- Carries the cutting thrust of a hand pipe cutter from a wheel, round the pipe, to a feed screw.
- Datum: x runs along the screw toward the handle from a 2 inch pipe's centre; z is height above the screw's axis.
- Wheel: 34 mm diameter, hub 17 mm diameter and 18 mm wide, axis at x -47.15, z 0. Its 7.95 mm pin has a 14 x 9.2 x 4 mm head and a ring 30.6 mm from the head's underside.
- Slide: T-slot 28 x 9 mm with a 20 mm neck, roof at z -47. Its lips lie at x 6 to 45 and 66 to 82. It moves 40 mm open, until its rear face (x 84) is stopped, and 30 mm closed. With the stop out it must lift off at 47 mm closed.
- Closing stop: M6 x 10 cap screw, axis at x -17, head seated at z -47.
- Feed screw and optional second handle: both M14 x 1.5.
- Largest pipe: 88.9 mm, centred at x 14.3.
- Loads: 6 kN thrust; 190 N across the screw, up to 194 mm outside its support.
- Site use, wet and gritty; 5,000 a year.

The thrust runs 6 kN past an open side, so this is a C in bending. I sand cast it in ductile iron on its mid-plane, which gives hook, pocket and boss in one piece, and powder coat it with the fits masked.

The back is a 44 mm deep I-section behind the pipe. At the hook's throat it is 34 mm deep and sees about 130 MPa, before an allowance for the curve.

The pocket is cored 21 mm wide, with milled pads 18.2 mm apart that leave the hub 0.2 mm of play. A slot holds the pin's head from turning.

The rail is 27.94 mm wide, 0.06 mm under its slot. Its flanges break between x 17.5 and 36.5, where the rear lips can lift out; the top runs on unbroken. The screw boss starts at x 124 to stop the slide, and is tapped through 64 mm to steady the screw. A second tapped boss on the hook takes the extra handle.

The model, in CadQuery:

```python
"""Frame."""

import math
import cadquery as cq

PIPE_D = 60.3
DRAFT, BREAK = 1.5, 0.5
BORE = 8
SIDE_PLAY = 0.1
WHEEL_D = 34
HUB_W = 18
WHEEL_X = -(PIPE_D + WHEEL_D) / 2
HEAD_L = 14
HEAD_W = 9.2
HEAD_H = 4
HEAD_PLAY = 0.3
SEAT_Y, MOUTH = 15, 0.7  # floor of the head's slot, and the chamfer that squeezes the ring into the hole
PAD_D = 15
WHEEL_PAD_Y = HUB_W / 2 + SIDE_PLAY
PAD_MOUTH = 0.5  # the ring springs open beside the wheel, and this chamfer in each pad closes it again
BACK = [
    ((-48, -12), (-82, -16), 8, 7, 6),
    ((-47.5, -25), (-88, -37), 10, 7, 8),
    ((-45, -35), (-76, -55), 10, 6, 9),
    ((-39, -44), (-59, -72), 9, 5, 9),
    ((-29, -48.5), (-39, -85), 8, 4, 9),
    ((-14, -49), (-16, -91), 8, 3.5, 9),
    ((12, -49), (12, -93), 8, 3.5, 9),
    ((46, -49), (46, -93), 8, 3.5, 9),
    ((80, -49), (82, -91.5), 9, 3.5, 9),
    ((103, -48.5), (114, -87), 10, 3.5, 9),
    ((115, -47), (141, -78), 10, 3.5, 9),
    ((122.5, -41), (160, -61), 10, 4, 9),
    ((125.5, -31), (168, -37), 9.5, 4.5, 9),
    ((126, -18), (169, -19), 9, 5, 9),
    ((126.5, -3), (169, -3), 8, 5, 9),
]
RIM_W, SECTIONS, BLEND, EDGE_R = 9, 30, 5, 3
HOOK = [(-37, -24, 25, 34), (-49, -26, 25, 34), (-61, -28, 23.5, 33), (-73, -31, 14, 27), (-86, -32, 0.5, 20), (-99, -30, -15, 11)]
HOOD_X, HOOD_CROWN, POCKET_R, POCKET_W, SLOT_RUN = -38.5, 200, 18.5, 21, 9
AUX_X, AUX_Z, AUX_L, AUX_END_D, AUX_D, AUX_BLEND = -104, -23.5, 43, 21, 28, 8
AUX_TAP, AUX_DRILL = 21, 27  # a second handle screws in here, with the feed screw's thread
BOSS_X, BOSS_L, BOSS_END_D, BOSS_D = 124, 64, 22.5, 27
BOSS_END = BOSS_X + BOSS_L  # the boss is tapped right through, and carries the screw up to its mouth
WAY_Z = -47
WAY_W = 28
WAY_H = 9
WAY_PLAY = 0.03
RAIL_Y, RAIL_TOP, RAIL_UNDER = WAY_W / 2 - WAY_PLAY, WAY_Z - WAY_PLAY, WAY_Z - WAY_H + WAY_PLAY
RAIL_FROM, RAIL_TO = -27, 112  # the rail's top runs unbroken between these
HAUNCH = [(8.5, -60), (0, -66)]  # from the rail down into the web
RAIL_BEVEL = 1.5
RAMP_L, RAMP = 2, 25  # lead-in on each end of the rail's flanges
SLIDE_X = 82
LIP_GAP = (45, 66)
FIT_AT = 47
FIT_PLAY = 1.5
FLANGES = [(LIP_GAP[0] - FIT_AT + FIT_PLAY, LIP_GAP[1] - FIT_AT - FIT_PLAY), (SLIDE_X - FIT_AT + FIT_PLAY, RAIL_TO)]  # the notch between lets the rear lips in
STOP_X = -17
STOP_D = 6
STOP_PITCH = 1
STOP_TAP = 12
STOP_DRILL = 15
SCREW_D, PITCH = 14, 1.5  # M14 x 1.5, tapped in both bosses


def back_sections():
    """I-sections at even steps round the C: a rim at the inner edge, a web, and a round bead at the outer edge."""
    run = [0]
    for a, b in zip(BACK, BACK[1:]):
        run.append(run[-1] + math.dist(a[0], b[0]) + math.dist(a[1], b[1]))
    tracks = zip(*[(cq.Vector(*inner, rim), cq.Vector(*inner, web), cq.Vector(*outer, bead)) for inner, outer, rim, web, bead in BACK])
    tracks = [cq.Edge.makeSpline(list(track), parameters=run) for track in tracks]
    sections, lean = [], math.tan(math.radians(DRAFT))
    for step in range(SECTIONS + 1):
        (x0, z0, rim), (_, _, web), (x1, z1, bead) = [
            track.positionAt(run[-1] * step / SECTIONS, mode="parameter").toTuple() for track in tracks
        ]
        across = cq.Vector(x1 - x0, 0, z1 - z0)
        depth = across.Length
        flank = [(0, 0), (0.1 * RIM_W, 0.7 * rim), (0.45 * RIM_W, rim), (RIM_W, 0.6 * rim + 0.4 * web), ((depth + RIM_W) / 2 - bead, web),
                 (depth - 1.8 * bead, 0.3 * bead + 0.7 * web), (depth - bead, bead), (depth - 0.3 * bead, 0.7 * bead), (depth, 0)]
        other_flank = [(x, -y) for x, y in flank]
        # each section starts and ends at the outer edge, so the loft's seam runs along the bead
        section = (
            cq.Workplane(cq.Plane((x0, 0, z0), xDir=across, normal=across.cross(cq.Vector(0, 1, 0))))
            .spline(flank[::-1], tangents=[(-7 * lean, 7), (-6 * lean, -6)], parameters=list(range(9)), scale=False)
            .spline(other_flank, tangents=[(6 * lean, -6), (7 * lean, 7)], parameters=list(range(9)), scale=False)
            .wire()
        )
        sections.append(section.val())
    return sections


def new_edges(body, *parts):
    """The edges of a body that none of the parts it was made from had."""
    old = [edge for part in parts for edge in part.edges().vals()]
    return body.newObject(cq.Compound.makeCompound(body.edges().vals()).cut(*old).Edges())


def frame_casting():
    slots = [
        cq.Workplane("YZ", origin=(x, 0, (bottom + top) / 2)).slot2D(top - bottom, width, -90).val()
        for x, bottom, top, width in HOOK
    ]
    # the hood's face is crowned for draft
    crown = cq.Workplane(cq.Plane((HOOD_X - HOOD_CROWN, 0, 0), xDir=(-1, 0, 0), normal=(0, 0, 1))).cylinder(HOOD_CROWN, HOOD_CROWN)
    hook = cq.Workplane(obj=cq.Solid.makeLoft(slots)).clean().intersect(crown)
    hook = hook.faces(">X").edges().fillet(EDGE_R / 2).clean()

    casting = cq.Workplane(obj=cq.Solid.makeLoft(back_sections())).clean()

    # screw boss, faced to length once it is blended into the arm
    profile = (
        cq.Sketch()
        .arc((-BLEND, BOSS_END_D / 2), (BOSS_L / 2, BOSS_D / 2), (BOSS_L, BOSS_END_D / 2))
        .segment((BOSS_L, 0))
        .segment((-BLEND, 0))
        .close()
        .assemble()
        .vertices(">X and >Y")
        .fillet(EDGE_R / 2)
    )
    boss = cq.Workplane("XY", origin=(BOSS_X, 0, 0)).placeSketch(profile).revolve(360, (0, 0, 0), (1, 0, 0))
    casting = new_edges(casting.union(boss), casting, boss).fillet(BLEND).clean()
    facing = cq.Workplane("XY", origin=(BOSS_X - BLEND, 0, 0)).box(2 * BLEND, BOSS_D, 1.5 * BOSS_D)
    casting = new_edges(casting.cut(facing), casting, facing).fillet(EDGE_R / 2).clean()

    casting = new_edges(casting.union(hook), casting, hook).fillet(BLEND).clean()

    # second-handle boss
    shoulder = cq.Vector(AUX_L * 0.6, AUX_D / 2, 0)
    slope = (shoulder - cq.Vector(0, AUX_END_D / 2, 0)).normalized()
    nose = cq.Edge.makeSpline([shoulder, cq.Vector(AUX_L, 0, 0)], tangents=[slope, cq.Vector(0, -1, 0)])
    profile = (
        cq.Sketch()
        .segment((0, AUX_END_D / 2), (AUX_L * 0.6, AUX_D / 2))
        .edge(nose)
        .segment((0, 0))
        .close()
        .assemble()
        .vertices("<X and (not <Y)")
        .fillet(EDGE_R / 2)
    )
    aux = cq.Workplane("XY", origin=(AUX_X, 0, AUX_Z)).placeSketch(profile).revolve(360, (0, 0, 0), (1, 0, 0))
    return new_edges(casting.union(aux), casting, aux).fillet(AUX_BLEND).clean()


def wheel_pocket(mouth=HOOD_X + 1):
    """The cored room for the wheel, open toward the slide."""
    flat = POCKET_R - POCKET_W / 2
    front = cq.Workplane("YZ", origin=(WHEEL_X, 0, 0)).slot2D(2 * POCKET_R, POCKET_W, 90).extrude(mouth - WHEEL_X)
    back = (
        cq.Workplane("YZ", origin=(WHEEL_X, 0, 0))
        .moveTo(-POCKET_W / 2, 0)
        .lineTo(-POCKET_W / 2, -flat)
        .threePointArc((0, -POCKET_R), (POCKET_W / 2, -flat))
        .lineTo(POCKET_W / 2, 0)
        .close()
        .revolve(180, (0, 0, 0), (1, 0, 0))
    )
    return front.union(back)


def pads(face_y, wall_y, d=PAD_D):
    """Round pads on both walls of a cored gap."""
    return (
        cq.Workplane("XZ", origin=(WHEEL_X, -face_y, 0))
        .circle(d / 2)
        .extrude(wall_y + 1 - face_y, taper=-DRAFT)
        .mirror("XZ", (0, 0, 0), union=True)
    )


def pin_seats(pad_y, run=0):
    """What is cut for a pin: the reamed hole with its chamfers, a slot that keeps the head from turning, and a countersink for the ring."""
    r = BORE / 2
    hole = (
        cq.Workplane("XY", origin=(WHEEL_X, 0, 0))
        .polyline([
            (0, -SEAT_Y),
            (r + MOUTH, -SEAT_Y),
            (r, -SEAT_Y + MOUTH),
            (r, -pad_y - PAD_MOUTH),
            (r + PAD_MOUTH, -pad_y),
            (r + PAD_MOUTH, pad_y),
            (r, pad_y + PAD_MOUTH),
            (r, SEAT_Y),
            (r + HEAD_H, SEAT_Y + HEAD_H),
            (0, SEAT_Y + HEAD_H),
        ])
        .close()
        .revolve(360, (0, 0, 0), (0, 1, 0))
    )
    slot = (
        cq.Workplane("XZ", origin=(WHEEL_X - run / 2, -SEAT_Y, 0))
        .slot2D(HEAD_L + HEAD_PLAY + run, HEAD_W + HEAD_PLAY)
        .extrude(HEAD_H)
    )
    return hole.union(slot)


def ramped(start, end, low, high):
    """Outline of a flange that narrows at both ends."""
    rise = RAMP_L * math.tan(math.radians(RAMP))
    return [
        (start, low + rise), (start + RAMP_L, low), (end - RAMP_L, low), (end, low + rise),
        (end, high - rise), (end - RAMP_L, high), (start + RAMP_L, high), (start, high - rise),
    ]


def rail():
    """A spine from end to end, with two lengths of flange for the slide's lips."""
    # bevel along both top edges
    bevels = (
        cq.Workplane("YZ", origin=(RAIL_FROM, 0, 0))
        .pushPoints([(RAIL_Y, RAIL_TOP), (-RAIL_Y, RAIL_TOP)])
        .polygon(4, 2 * RAIL_BEVEL)
        .extrude(RAIL_TO - RAIL_FROM)
    )
    half_w, haunch_z = HAUNCH[0]
    part = (
        cq.Workplane("YZ", origin=(RAIL_FROM, 0, 0))
        .polyline([(half_w, RAIL_TOP), (half_w, haunch_z), HAUNCH[1], (-half_w, haunch_z), (-half_w, RAIL_TOP)])
        .close()
        .extrude(RAIL_TO - RAIL_FROM)
    )
    for start, end in FLANGES:
        side = cq.Workplane("XZ").polyline(ramped(start, end, RAIL_UNDER, RAIL_TOP)).close().extrude(RAIL_Y, both=True)
        flange = (
            cq.Workplane("XY", origin=(0, 0, RAIL_UNDER))
            .polyline(ramped(start, end, -RAIL_Y, RAIL_Y))
            .close()
            .extrude(RAIL_TOP - RAIL_UNDER)
            .intersect(side)
            .cut(bevels)
        )
        part = part.union(flange)
    return part


frame = (
    frame_casting()
    .cut(wheel_pocket())
    .union(pads(WHEEL_PAD_Y, POCKET_W / 2))
    .cut(pin_seats(WHEEL_PAD_Y, SLOT_RUN))
    .union(rail())
)

stop = cq.Workplane("XY", origin=(STOP_X, 0, RAIL_TOP))
frame = frame.copyWorkplane(stop).cboreHole(STOP_D - STOP_PITCH, STOP_D, STOP_TAP, STOP_DRILL)

boss_end = cq.Workplane("YZ", origin=(BOSS_END, 0, 0))
frame = frame.copyWorkplane(boss_end).cskHole(SCREW_D, SCREW_D + 2 * BREAK, 90, BOSS_L)

aux_end = cq.Workplane(cq.Plane((AUX_X, 0, AUX_Z), xDir=(0, 1, 0), normal=(-1, 0, 0)))
frame = frame.copyWorkplane(aux_end).cboreHole(SCREW_D - PITCH, SCREW_D, AUX_TAP, AUX_DRILL)
frame = frame.copyWorkplane(aux_end).cskHole(SCREW_D, SCREW_D + 2 * BREAK, 90, AUX_TAP)

result = frame
```
